Each of a kiosk's two lift-off steel doors, the wider 1.2 and the narrower 1.5 mm thick, needs two pieces on its inner face that keep its foot from being pulled out, yet let it tip back 20 degrees about its lower edge and then lift away; that makes 1200 a year. Behind the lower edge stands a fixed sill, 1.5 mm thick, its face toward the door level with the door's inner face, reaching from 13 below that edge to 12 above it; on the narrower door each piece has the length from 24 to 85 mm off the middle. A pull at the door's foot puts 50 N on each, and all faces are powder coated.

The piece has to pass over the sill's top and come back behind it. A strip of 2 mm DC01, 50 wide, does this with three bends. Its foot lies on the door from 28 to 48 above the edge, for spot welds. It then slopes inward to a knee 16 up and about 10 deep, returns to a nose just below the edge, and ends in a flare that finds the sill as the door is hung.

The return from knee to nose is set so that it meets the sill only at 28 degrees, beyond the 20 needed. Behind the sill the nose leaves 0.65 mm: about 0.3 for four coats of powder and 0.35 for bending error. Ordinary bending can overrun that: one degree at the foot's bend alone moves the nose 29.5 x 0.0175 = 0.5 mm, and the hook would then jam on the sill. Before it is made, the drawing must hold the nose at 2.15 +/- 0.3 mm from the plane of the foot's face, checked with a gauge and corrected at the foot's bend before welding.

A pull lifts the foot off the door as far as its spot welds, which lie along its middle, 38 above the edge. With 50 N at the nose, 39.5 mm from them, the stress is 50 x 39.5 / 33.3 = 59 MPa, well below the 140 MPa at which DC01 may begin to yield. At 50 wide it fits the narrower door with 5 mm or more at each end.

The part in CadQuery (millimetres):

```python
"""Door hook. On the door's inner face. Its flare finds the sill and its nose holds the door's foot in; a wire rope stay ends the door's swing at 20 degrees, before the leg from knee to nose meets the sill.

y is up from the door's lower edge; z = 0 is the door's inner face, and the hook reaches into the kiosk toward -z.
"""

import math

import cadquery as cq

SHEET = 1.5  # the sill, and the thicker door
SILL_LAP = 12
HOOK_PLAY = 0.6
HOOK_T, HOOK_W, HOOK_TOP, HOOK_HEEL, HOOK_KNEE, HOOK_NOSE = 2, 50, 48, 28, 16, -1.5
HOOK_FLARE, HOOK_FREE = (-9.5, -6.5), 28  # tip of the flare; degrees through which the hooks stay clear of the sill


def beside(before, at, after, by):
    """Where the corner lands when both its edges move to their left."""
    first, second = [cq.Vector(0, 0, 1).cross((b - a).normalized()) for a, b in ((before, at), (at, after))]
    return at + (first + second) * (by / (1 + first.dot(second)))


def fold(path, t, width, radius=None):
    """A folded strip, its section in y and z: one face follows the path, the metal lies to its left."""
    radius = radius or t
    path = [cq.Vector(*point) for point in path]
    run = [path[0] * 2 - path[1], *path, path[-1] * 2 - path[-2]]
    near, far, inner, outer = [], [], [], []
    for before, at, after in zip(run, run[1:], run[2:]):
        moved = beside(before, at, after, t)
        near.append(at)
        far.append(moved)
        turn = (at - before).cross(after - at).z
        if abs(turn) > 1e-6:
            inner.append(moved if turn > 0 else at)
            outer.append(at if turn > 0 else moved)

    strip = (
        cq.Workplane("YZ")
        .workplane(offset=-width / 2)
        .polyline([(p.x, p.y) for p in near + far[::-1]])
        .close()
        .extrude(width)
    )
    for corners, r in ((inner, radius), (outer, radius + t)):
        centres = [cq.Vector(0, p.x, p.y) for p in corners]
        strip = (
            strip.edges("|X")
            .filter(lambda e: any((e.Center() - c).Length < 1e-3 for c in centres))
            .fillet(r)
        )
    return strip


nose = cq.Vector(HOOK_NOSE, -SHEET - HOOK_PLAY + 0.5)  # the bend's radius gives 0.55 back
free = math.radians(HOOK_FREE)
slope = cq.Vector(
    SILL_LAP * math.cos(free) - 2 * SHEET * math.sin(free),
    -SILL_LAP * math.sin(free) - 2 * SHEET * math.cos(free) + SHEET,
) - nose
knee = nose + slope * ((HOOK_KNEE - HOOK_NOSE) / slope.x)

result = fold(
    [(HOOK_TOP, 0), (HOOK_HEEL, 0), (knee.x, knee.y), (nose.x, nose.y), HOOK_FLARE],
    HOOK_T,
    HOOK_W,
)
```
